- One of the two pivots on which a robot's wrist bends. A drive shaft for the tool axis runs through its middle.
- Datum: the wrist centre, distances outward along the pivot.
- Wrist body: 22 mm bore, face at 32, six M3 threads on a 28 mm circle. Sealing compound on the face keeps spray out of the screw holes.
- Crossed roller bearing: 20 mm bore, from 42 to 54, its inner ring held by the same M3 screws.
- Lip seal for a 35 mm shaft, from 36.7 to 41.7. It is in place before this part is pushed in from outside.
- Drive shaft: 8 mm at its thickest, up to 5,000 rpm, on two 6 × 13 × 5 bearings at 21 to 26 and 45 to 50. A mitre gear ends at 20, bears on the inner ring at 21 through an 8 mm boss, and pushes outward with about 17 N.
- Pivot load about 500 N; the wrist swings ±120° at 400°/s.
- Grease inside, spray outside.
- Quantity: 300 a year.

Pivot, seal track and shaft housing share one axis, so one turned piece of C45 does all three. Each added joint would add run-out.

A 21.96 mm nose enters the wrist by 11 mm and stops 1 mm short of the gear. The 35 mm collar, from 32 to 42, fills the space between wrist and bearing, and the M3 screws pass through it. Its rim is the seal track, hardened and ground, with a cone from 33.4 mm that opens the lip on the way in. A 19.96 mm spigot, 8 mm long, carries the crossed roller bearing. Its wall round the shaft bearing is 3.5 mm.

Both bearing seats are 13.02 mm. The inner one has a shoulder that takes the gear's outward push. The outer seat is 0.2 mm deeper than its bearing, so the two cannot be forced against each other. Nickel plating protects the whole part. It covers the ground track too, since bare C45 would rust in the spray and wear the lip.

CAD program (CadQuery, mm):

```python
"""Cross shaft cartridge."""

import cadquery as cq

FIT = 0.04  # play of a pilot in its bore
SLIP = 0.02
CROSS_BORE = 22
GEAR_BEARING = 20 + 1  # the bearings next to the mitre gears begin here
HUB = 32
FACE = 34 + 8
CROSS_TOP = FACE + 8  # the cross shaft's outer bearing ends here

bearing_od, wide = 13, 5  # 686
roller_d, seal_d = 20, 35
screw_pcd, screw_count, screw_clear = 28, 6, 3.4  # M3

edge = 0.4

nose = (CROSS_BORE - FIT) / 2
seal = seal_d / 2
journal = (roller_d - FIT) / 2
seat = (bearing_od + SLIP) / 2
bore = (bearing_od - 2) / 2
floor = CROSS_TOP - wide - 0.2  # only the bearing next to the gear meets a shoulder
shoulder = GEAR_BEARING + wide

# The wrist's far journal, with the J6 cross shaft inside. z = 0 is the wrist centre.
profile = [
    (nose - edge, GEAR_BEARING),
    (nose, GEAR_BEARING + edge),
    (nose, HUB),
    (seal - 0.8, HUB),
    (seal, HUB + 2),
    (seal, FACE - edge),
    (seal - edge, FACE),
    (journal, FACE),
    (journal, CROSS_TOP - edge),
    (journal - edge, CROSS_TOP),
    (seat + edge, CROSS_TOP),
    (seat, CROSS_TOP - edge),
    (seat, floor),
    (bore + edge, floor),
    (bore, floor - edge),
    (bore, shoulder + edge),
    (bore + edge, shoulder),
    (seat, shoulder),
    (seat, GEAR_BEARING + edge),
    (seat + edge, GEAR_BEARING),
]

result = (
    cq.Workplane("XZ")
    .polyline(profile)
    .close()
    .revolve(360, (0, 0), (0, 1))
)

# screws
result = (
    result.copyWorkplane(cq.Workplane("XY", origin=(0, 0, FACE)))
    .polarArray(screw_pcd / 2, 0, 360, screw_count)
    .circle(screw_clear / 2)
    .cutBlind(-(FACE - HUB + 0.5))
)
```
